- Left upright of a deep-sea lander's frame. It joins two side plates end to end and carries what is bolted between the sides.
- Datum: frame foot and centreline; millimetres. Side plates' inner face: 286 out; seam at 1219; top 2438.
- Bolts through the side plates, on the middle line. M8: 250, 550, 800, 1160, 1288, 1508, 1600, 1820, 1912, 2132, 2260; also 50, offset 34 both ways. M6: 108, 128.
- Parts bolt on planes 76 ahead and 76 behind, 265 out. Front M8: 19, 455, 630, 1037, 1212, 1442, 1652, 1692, 2135, 2175, 2404. Rear M8: 19, 2404; M6: 2308, 2342.
- A 219 bottle stands 142 out, 38 behind.
- Half of 260 kg hangs from the two bolts at 2404. Lying on its back, the lander may rest on its ends.
- Seawater, stainless bolts, stray current; low weight in water.
- 5 a year.

The post needs a back against the side plates and two faces 152 mm apart, which is a channel. Pultruded fibreglass, long glass fibres in polyester or vinyl ester, is light in water, doesn't corrode and doesn't conduct the stray current. PBT-GF30 won't do for the order: it is a short-fibre moulding compound and isn't pultruded.

One length runs from 5 mm above the foot to the top, so it bridges the side plates' seam. The flanges are 38 mm deep: that takes the bolt line 21 mm from the back and leaves about 1 mm to the bottle.

The wall is 6 mm. In the lift each top bolt carries 130 x 9.81 / 2 = 638 N, which bears on 8 x 6 mm with 13 MPa. Lying on its ends, the lander puts 260 x 9.81 x 2.43 / 8 = 775 N m on two posts; with a section modulus of about 50,000 mm³ each, that is 8 MPa.

The channel is sawn to length. Its 30 holes are drilled in a jig, 9 mm for M8 and 6.6 mm for M6, so that plates and panels line up without fitting.

The model, in FreeCAD:

```python
"""Left post. z is the height above the frame's foot, x runs to the rear from the middle line, and y runs inward from the post's back, which lies 286 out from the frame's centreline."""

import math

import FreeCAD as App
import Part
from FreeCAD import Vector

THICK = 19
FRP_T = 6  # wall of the pultruded sections and panels
CLEAR = {3: 3.4, 4: 4.5, 5: 5.5, 6: 6.6, 8: 9}
FRAME_H = 2438
FRAME_W = 610
OUTER_X = FRAME_W / 2
INNER_X = OUTER_X - THICK
RUNG_Y = 250
RUNG_Z = (65, 455, 1036, 1428, 2000, 2372)
POST_W, POST_FLANGE, POST_FOOT = 152, 38, 5
POST_Y = POST_W / 2
FLANGE_X = 265
POST_BOLT_Z = (250, 550, 800, 2260)
BEAM_BOLT_Z = 2404
BAR_BOLT_Z = 19
GLASS_R = 216
CAMERA_Z, COMMAND_Z = 1672, 2155
SPHERE_Z = (CAMERA_Z, COMMAND_Z)
PLATE_BOLT_PAIR = 20
VENT_Z = (1442, 1914, 2386)
PLATE_BOLT_Z = (VENT_Z[0], *(z + s * PLATE_BOLT_PAIR for z in SPHERE_Z for s in (-1, 1)))
CUSHION_T = 12.5
CUSHION_SQUEEZE = 4.5
CROSSBAR_PAIR = 18
CROSSBAR_Y = GLASS_R + CUSHION_T - CUSHION_SQUEEZE
BRACKET_BOLT = 42
POD_PITCH = 312
POD_Z = tuple(CAMERA_Z + 38 + k * POD_PITCH for k in (-1, 0, 1))
POD_WEB_BOLT = 110
LENS_TILT = 25  # the camera looks down under the crossbar, square through the glass
LAMP_Y = 200
LAMP_Z = 1577
LAMP_PAIR = 18
LAMP_MOUNT_BOLT_Z = 1495
LAMP_BOLTS = [(LAMP_Z + u * LAMP_PAIR * math.cos(math.radians(LENS_TILT)), -u * LAMP_PAIR * math.sin(math.radians(LENS_TILT))) for u in (-1, 1)]  # height, y: the lamps look where the lens does
SHELF_BOLT_Z = (2308, 2342)
PANEL_Z = (430, 1012)
PANEL_BOLTS = (25, 200)
TRIP_Z = 1056
TRIP_WIRE = 150
BURN_PLUG_W = 30
BURN_GUIDE = 20
TRIP_PLUG_Y = POST_Y + BURN_PLUG_W / 2 + 0.5
HOOK_Z = 50
HOOK_WIRE = 78
BLOCK_BOLT = 34
BAIT_BOLT_Z = (103, 127)
ELECTRODE_Z = 1160
SIDES = (-1, 1)


def jig_hole(point, along, d, depth):
    """One hole of a drilling jig."""
    return {"at": Vector(*point), "along": Vector(*along), "d": d, "depth": depth}


def drilled(holes):
    """What the drills of a jig take away."""
    return [Part.makeCylinder(hole["d"] / 2, hole["depth"] + 1, hole["at"] - hole["along"], hole["along"]) for hole in holes]


def web_hole(u, z, d):
    return jig_hole((u, 0, z), (0, 1, 0), d, FRP_T + 1)


def flange_hole(width, side, v, z, d):
    return jig_hole((side * width / 2, v, z), (-side, 0, 0), d, FRP_T + 1)


SIDE_HOLES = [  # height, y, diameter
    *[(z, s * RUNG_Y, CLEAR[8]) for z in RUNG_Z for s in SIDES],
    *[(z, 0, CLEAR[8]) for z in (ELECTRODE_Z, *POST_BOLT_Z)],
    *[(z + s * POD_WEB_BOLT, 0, CLEAR[8]) for z in POD_Z for s in SIDES],
    *[(z + s * CROSSBAR_PAIR, BRACKET_BOLT - CROSSBAR_Y, CLEAR[8]) for z in SPHERE_Z for s in SIDES],
    *[(z, y - LAMP_Y, CLEAR[6]) for z, y in ((LAMP_MOUNT_BOLT_Z, 0), *LAMP_BOLTS)],
    *[(HOOK_Z, s * BLOCK_BOLT, CLEAR[8]) for s in SIDES],
    *[(HOOK_Z + HOOK_WIRE - down, 0, CLEAR[6]) for down in (0, BURN_GUIDE)],
    (TRIP_Z - TRIP_WIRE, TRIP_PLUG_Y, CLEAR[6]),
]


def post_holes(side):
    """The post's back lies on the side plate; its own x runs to the front on the right post, to the rear on the left."""
    line = INNER_X - FLANGE_X
    front = [(z, 8) for z in (BAR_BOLT_Z, BEAM_BOLT_Z, *PLATE_BOLT_Z, *(z + up for z in PANEL_Z for up in PANEL_BOLTS))]
    rear = [(BAR_BOLT_Z, 8), (BEAM_BOLT_Z, 8)]
    if side > 0:
        front += [(z, 6) for z in BAIT_BOLT_Z]
    else:
        rear += [(z, 6) for z in SHELF_BOLT_Z]
    return [
        *[web_hole(y, z, d) for z, y, d in SIDE_HOLES if abs(y) < POST_Y],
        *[flange_hole(POST_W, side, line, z, CLEAR[size]) for z, size in front],
        *[flange_hole(POST_W, -side, line, z, CLEAR[size]) for z, size in rear],
    ]


width = POST_W
flange = POST_FLANGE
start = POST_FOOT
end = FRAME_H
holes = post_holes(-1)

piece = Part.makeBox(width, flange, end - start, Vector(-width / 2, 0, start))
piece = piece.cut(Part.makeBox(width - 2 * FRP_T, flange, end - start, Vector(-width / 2 + FRP_T, FRP_T, start)))
piece = piece.cut(drilled(holes))

result = piece
Part.show(result)
```
